The height of a welding gun is set by a hand knob on a vertical screw. The knob sits clear of the plate that carries the screw, and this piece fills the gap and passes the load.

- It goes over the screw's plain 8 mm end (7.95 mm actual) and turns with it.
- Below it lies a bronze thrust washer, 8 mm bore and 11 mm outside.
- Above it is the knob's hub, with a flat face 22 mm across. Hub and washer are 11.0 mm apart.
- It carries the weight of the gun's head, 45 N, from knob to washer.
- The place is dusty and is taken apart for cleaning.
- Needed: 300 a year.

Only the outside diameter is open: shaft and gap settle the rest. It has to cover the 11 mm washer and stay inside the 22 mm hub. At 14 mm, with 0.5 mm broken edges, its flat end runs from 9.1 to 13 mm and so reaches past the washer's rim all round.

The pressure on the washer is 45 N on about 30 mm², or 1.5 MPa, so strength asks nothing and 6061 aluminium will do. The bore is 8.1 mm, which slips over the screw by hand. The piece is turned from bar and parted off, and the back is faced in a second chucking so that both ends are square and the knob runs true on the washer.

CAD program (build123d, mm):

```python
"""Knob spacer."""

from build123d import *

EDGE = 0.5
PLATE = 3.04  # 11 gauge sheet
KNOB_BORE = 8
SLIDE_TOP = 61
THRUST_T = 1
KNOB_SPACER_D, SLIDE_KNOB_Z = 14, 76


def contour(points, edge=0.0):
    """The half section of a round piece, (radius, z) anticlockwise; square outside corners are broken by edge."""
    out = []
    for before, corner, after in zip(points[-1:] + points[:-1], points, points[1:] + points[:1]):
        p, a, b = Vector(corner), Vector(corner) - Vector(before), Vector(after) - Vector(corner)
        if edge and corner[0] > 0 and a.cross(b).Z > 0 and abs(a.dot(b)) < 1e-6 and min(a.length, b.length) > 2 * edge:
            out += [p - a.normalized() * edge, p + b.normalized() * edge]
        else:
            out.append(p)
    with BuildSketch(Plane.XZ) as sketch:
        Polygon(*out, align=None)
    return sketch.sketch


def stepped(start, *steps, bore=0.0, edge=EDGE):
    """The half section of a shaft from z = start through steps of (diameter, z of its end)."""
    points, z = [(bore / 2, start)], start
    for d, end in steps:
        points += [(d / 2, z), (d / 2, end)]
        z = end
    return contour(points + [(bore / 2, z)], edge)


KNOB_SPACER_Z = SLIDE_TOP + PLATE + THRUST_T

with BuildPart() as p:
    revolve(stepped(0, (KNOB_SPACER_D, SLIDE_KNOB_Z - KNOB_SPACER_Z), bore=KNOB_BORE + 0.1), Axis.Z)

result = p.part
```
